A hydraulic valve bank on the open deck of a mining machine must be covered against stones and mud. Take the middle of its foot as datum, x outward. The foot is 140 × 340 mm, the solenoids reach 150 mm either way in x, and the hoses bend away inward up to about 300 mm high. Two pillars at y ±88 end 311 mm up and take M10 screws. A battery isolator and a stop button, both for 22 mm holes, must be at hand on top at x 110, y -140 and 120. Outward there are 250 mm to the machine's side; along y, 230 mm are free one way and 265 the other. The outer end gets its own closing plate. We need 40 a year.

Top and two walls can be one sheet with two bends, which leaves the inner end open for the hoses. I use 4 mm S235: it folds easily, and it takes a kick or a small stone without reaching the solenoids.

The height is set by the pillars. At 315 mm outside, the top lies on them and two screws hold the whole cover, so it lifts off for service. The walls are 420 mm apart outside, which clears the foot by 36 mm each side and stays within the free room. The sheet is 362 mm long, enough to cover the solenoids with 31 mm beyond each end.

Isolator and button have 22.4 mm holes, and the screws 11 mm. All four are laser-cut in the flat, well away from the bends. The bends have a 5 mm inner radius.

The part in CadQuery (millimetres):

```python
"""Valve cover."""

import cadquery as cq

CLEAR = {3: 3.4, 5: 5.5, 6: 6.6, 8: 9, 10: 11, 12: 13.5, 16: 17.5, 20: 22}  # ISO 273 clearance holes
PANEL_HOLE = 22.4
TANK_T = 4
BEND_R = 5  # inner radius
COVER = (370, 420, 315)
COVER_SCREWS = 176
COVER_SWITCHES = ((110, -140), (110, 120))

w, d, h = COVER
inside = (
    cq.Workplane("XY")
    .box(w - 2 * TANK_T, d - 2 * TANK_T, h - TANK_T, centered=(True, True, False))
    .edges("|X and >Z")
    .fillet(BEND_R)
)
result = (
    cq.Workplane("XY")
    .box(w - 2 * TANK_T, d, h, centered=(True, True, False))
    .edges("|X and >Z")
    .fillet(BEND_R + TANK_T)
    .cut(inside)
    .faces(">Z")
    .workplane(origin=(0, 0, h))
    .pushPoints([(0, -COVER_SCREWS / 2), (0, COVER_SCREWS / 2)])
    .hole(CLEAR[10], TANK_T)
    .faces(">Z")
    .workplane(origin=(0, 0, h))
    .pushPoints(COVER_SWITCHES)
    .hole(PANEL_HOLE, TANK_T)
)
```
